Background: a satellite's horizontal equipment deck must be tied to the upright tube that carries the launch thrust.

Requirements, in mm from the tube's axis and the deck's underside (z = 0):
- The tube is aluminium, with an outside radius of 597.
- The deck rests on the part at z = 0. Eight M6 screws come down through it at radius 624, at 30, 80, 100, 150, 210, 260, 280 and 330°, and reach 10 below z = 0.
- Upright webs nearby are notched out to radius 644 and down to z = -40; stay within that.
- Load: 150 kg of deck and equipment at 6 g, or 8.8 kN along the tube.
- The tube's girth varies a little from craft to craft.
- Dry indoor assembly, then vacuum.
- Eight are needed a year.

The deck needs a flat seat and the tube a tall one, so the section is an angle. I roll it from 6061-T6 section and close the hoop to the tube's measured girth, with 0.15 left for liquid shim. At eight a year, turning a ring of 1,280 from plate would waste nearly all of the plate.

The upright leg is 5 thick and 36 high. Bonded all round, it has 135,000 mm² of glue, so 8.8 kN gives only 0.07 MPa, and the tube needs no screw holes here.

The flange reaches radius 640 and is 10 thick, which gives each M6 screw 10 of thread. One screw carries 1.1 kN, 22 outside the leg: 24 Nm. Spread over 100 of flange, that is about 15 MPa. The eight holes are drilled and tapped through after rolling, so that bending doesn't distort them.

The part in build123d (millimetres):

```python
"""Deck ring."""

import math
from collections import namedtuple
from build123d import *

def sin(angle):
    return math.sin(math.radians(angle))


def cos(angle):
    return math.cos(math.radians(angle))


def corners(x, y):
    return [(x, y), (-x, y), (-x, -y), (x, -y)]


Drilled = namedtuple("Drilled", "at along d depth tapped through reamed", defaults=(False,))
PITCH = {3: 0.5, 4: 0.7, 5: 0.8, 6: 1, 8: 1.25, 12: 1.75, 24: 1.5}
TAP_DRILL = {3: 2.5, 4: 3.3, 5: 4.2, 6: 5, 8: 6.8, 12: 10.2, 24: 22.5}
DOWN = (0, 0, -1)
FROM_BASE = (Align.CENTER, Align.CENTER, Align.MIN)


def taps(points, z, along, d, depth, through=False):
    return [Drilled((x, y, z), along, d, depth, True, through) for x, y in points]


CYLINDER_R = 597
RING_GAP = 0.15  # each ring is closed to the shell's measured girth; liquid shim fills the rest
SEAT_R = CYLINDER_R + RING_GAP
DECK_RING_SECTION = [(SEAT_R, -36), (SEAT_R + 5, -36), (SEAT_R + 5, -10), (640, -10), (640, 0), (SEAT_R, 0)]
DECK_BOLTS = [p for a in (30, 80) for p in corners(624 * cos(a), 624 * sin(a))]
DECK_RING_HOLES = taps(DECK_BOLTS, 0, DOWN, 6, 10, True)


def turn(profile, mode=Mode.ADD):
    with BuildSketch(Plane.XZ) as section:
        Polygon(*profile, align=None)
    revolve(section.sketch, Axis.Z, mode=mode)


def drill(holes):
    """Threads are plain at their major diameter; a blind one has its tap drill's run-out below it, and a blind reamed hole the drill's point."""
    for size in dict.fromkeys(hole[2:] for hole in holes):
        d, depth, tapped, through, reamed = size
        with Locations(*[Plane(Vector(hole.at) - 2 * Vector(hole.along), z_dir=hole.along).location for hole in holes if hole[2:] == size]):
            Cylinder(d / 2, depth + (3 if through else 2), align=FROM_BASE, mode=Mode.SUBTRACT)
            if tapped and not through:
                Cylinder(TAP_DRILL[d] / 2, depth + 2 + 2 * PITCH[d], align=FROM_BASE, mode=Mode.SUBTRACT)
            if reamed and not through:
                with Locations((0, 0, depth + 2)):
                    Cone(d / 2, 0, 0.3 * d, align=FROM_BASE, mode=Mode.SUBTRACT)


section = DECK_RING_SECTION
holes = DECK_RING_HOLES

with BuildPart() as part:
    turn(section)
    drill(holes)

result = part.part
```
